Each of the four windows in a generator's round hood is closed by a limp sheet-steel screen, 1 mm thick, and this piece holds one screen flat against the outside of the wall. The wall is 548 across, 4 thick and of steel that can be tapped; a window is 54° wide and 226 high, with 36° of wall to the next one, 33 below the sill and 63 above the window. Cooling air must pass freely, staff take it off by hand to change brushes and may brush against it at any time, and 200 are needed a year.

Hands and sleeves pass here, so nothing should stand out: a thin frame, flush screws and no sharp edges. It is laser-cut from 3 mm S235, rolled to an inner radius of 275 to lie on the screen, countersunk and tumbled. The edges of its outer face, round the opening too, are broken to 0.3.

The opening matches the window, 54° by 226, and takes no air away. A border 16 wide all round makes the frame 258 high and 60.7° wide, which leaves about 29° of bare wall between frames.

Twelve countersunk M4 screws run along the middle of the border, 8 from the window's edge. They are at most about 92 apart, so the limp screen can't gape between them.

The model, in CadQuery:

```python
"""Hood frame."""

import math
import cadquery as cq

SINK = {4: (4.8, 9), 5: (5.5, 11.2), 6: (6.6, 13.5)}  # hole and countersink for ISO 10642
EDGE = 1
MESH_T = 1
FRAME_T = 3
HOOD_R = 274
HOOD_WINDOW = dict(r=HOOD_R, count=4, first=0, arc=54, sill=623, high=226, columns=14, rows=26, screws=(4, 4))
FRAME_W = 16
EDGE_BREAK = 0.3  # what brush or tumbler takes off the cut edges of screens and frames


def outward(angle, r=0, z=0):
    """A plane with its normal pointing outward."""
    a = math.radians(angle)
    return cq.Plane(
        origin=(r * math.cos(a), r * math.sin(a), z),
        xDir=(0, 0, 1),
        normal=(math.cos(a), math.sin(a), 0),
    )


def sector(outer, inner, arc, z=0):
    """Part of a ring, even about +x."""
    half = math.radians(arc / 2)
    c, s = math.cos(half), math.sin(half)
    return (
        cq.Workplane("XY", origin=(0, 0, z))
        .moveTo(outer * c, -outer * s)
        .threePointArc((outer, 0), (outer * c, outer * s))
        .lineTo(inner * c, inner * s)
        .threePointArc((inner, 0), (inner * c, -inner * s))
        .close()
    )


def countersink(d, above=0):
    """The sizes of the hole for a countersunk screw, taken at the face or above it."""
    return dict(diameter=SINK[d][0], cskDiameter=SINK[d][1] + 2 * above, cskAngle=90)


def frame_arc(window, margin=FRAME_W):
    return window["arc"] + 2 * math.degrees(margin / window["r"])


def screw_spots(window):
    """Bearing from the window's middle and height above its sill of each frame screw."""
    columns, rows = window["screws"]
    return [((i / (columns - 1) - 0.5) * frame_arc(window, FRAME_W / 2), k / (rows - 1) * (window["high"] + FRAME_W) - FRAME_W / 2)
            for i in range(columns) for k in range(rows) if i in (0, columns - 1) or k in (0, rows - 1)]


window = HOOD_WINDOW

r = window["r"] + MESH_T
frame = (
    sector(r + FRAME_T, r, frame_arc(window), -FRAME_W)
    .extrude(window["high"] + 2 * FRAME_W)
    .cut(sector(r + FRAME_T + 1, r - 1, window["arc"]).extrude(window["high"]))
    .faces(cq.selectors.AreaNthSelector(-1))
    .edges()
    .chamfer(EDGE_BREAK)
)
for a, z in screw_spots(window):
    frame = frame.copyWorkplane(cq.Workplane(outward(a, r + FRAME_T + EDGE, z))).cskHole(
        **countersink(4, above=EDGE), depth=2 * FRAME_T
    )

result = frame
```
